- Receiving flask for an electronic bottle-top burette. The user swirls it during a titration and watches the colour change.
- It takes a dose of up to 99.9 mL on top of a sample of up to 100 mL.
- It stands loose on the bench against the burette's control stand. Datum: the vertical axis of the outlet tip. The stand's side face lies 31.7 mm from it and is 23 mm high.
- The tip's lower end hangs 116 mm above the bench and should reach inside the neck. It is 2.6 mm across there and 5.6 mm across 16 mm higher.
- The outlet can be raised to free vessels up to 150 mm tall.
- Contents: water, ethanol, dilute acids and alkalis, laboratory solvents. Use at 10 to 30 °C.
- 1,500 a year.

The colour must show from all sides, and the wall must resist every reagent, so the flask is clear borosilicate glass. It is blown in a mould and annealed to take out the stresses of cooling.

A cone keeps the liquid low and turns it inward when swirled. The body holds about 0.3 L below the neck, so 200 mL leaves room to move. It stands on a flat about 61 mm across.

The neck's bore follows from the stand. The body is 85 mm at its widest. Pushed against the stand, its axis lies 42.6 - 31.7 = 10.9 mm from the tip's. With the tip's own radius of about 2.4 mm that makes 13.3 mm, inside the neck's 15.8 mm radius.

At 137 mm tall, the rim stands 21 mm above the tip's end, so drops fall inside. Below the rim, walls and floor are an even 1.5 mm, and the foot has a 12 mm outside radius, because blown glass thins in sharp corners. The rim flares to 47 mm.

The part in CadQuery (millimetres):

```python
"""Flask. The origin lies on the flask's own axis, not the outlet tip's; z = 0 is the bench."""

import cadquery as cq

FLASK_RIM = (22.2, 137)
FLASK = [(0, 0), (46.5, 0, 12), (17.3, 102, 12), (17.3, 128, 7), (22, 134, 1.5), (23.5, 134.6, 1.2), (23.5, FLASK_RIM[1], 1.2), FLASK_RIM]  # r, z, corner radius
FLASK_INSIDE = [(0, 1.5), (44.5, 1.5, 10.5), (15.8, 101.8, 13.5), (15.8, 128.5, 8.5), (20.8, 135, 1.5), (20.8, FLASK_RIM[1], 1.2), FLASK_RIM]


def rounded(outline):
    """A closed profile through (r, z) points; a third number rounds that corner."""
    points = [p[:2] for p in outline]
    profile = cq.Sketch().polygon([*points, points[0]])
    for p in outline:
        if len(p) > 2:
            corner = cq.selectors.NearestToPointSelector((p[0], p[1], 0))
            profile = profile.vertices(corner).fillet(p[2]).reset()
    return profile


# up the outside to the rim, then back down the inside
profile = rounded(FLASK + FLASK_INSIDE[-2::-1])

result = cq.Workplane("XZ").placeSketch(profile).revolve(360, (0, 0, 0), (0, 1, 0))
```
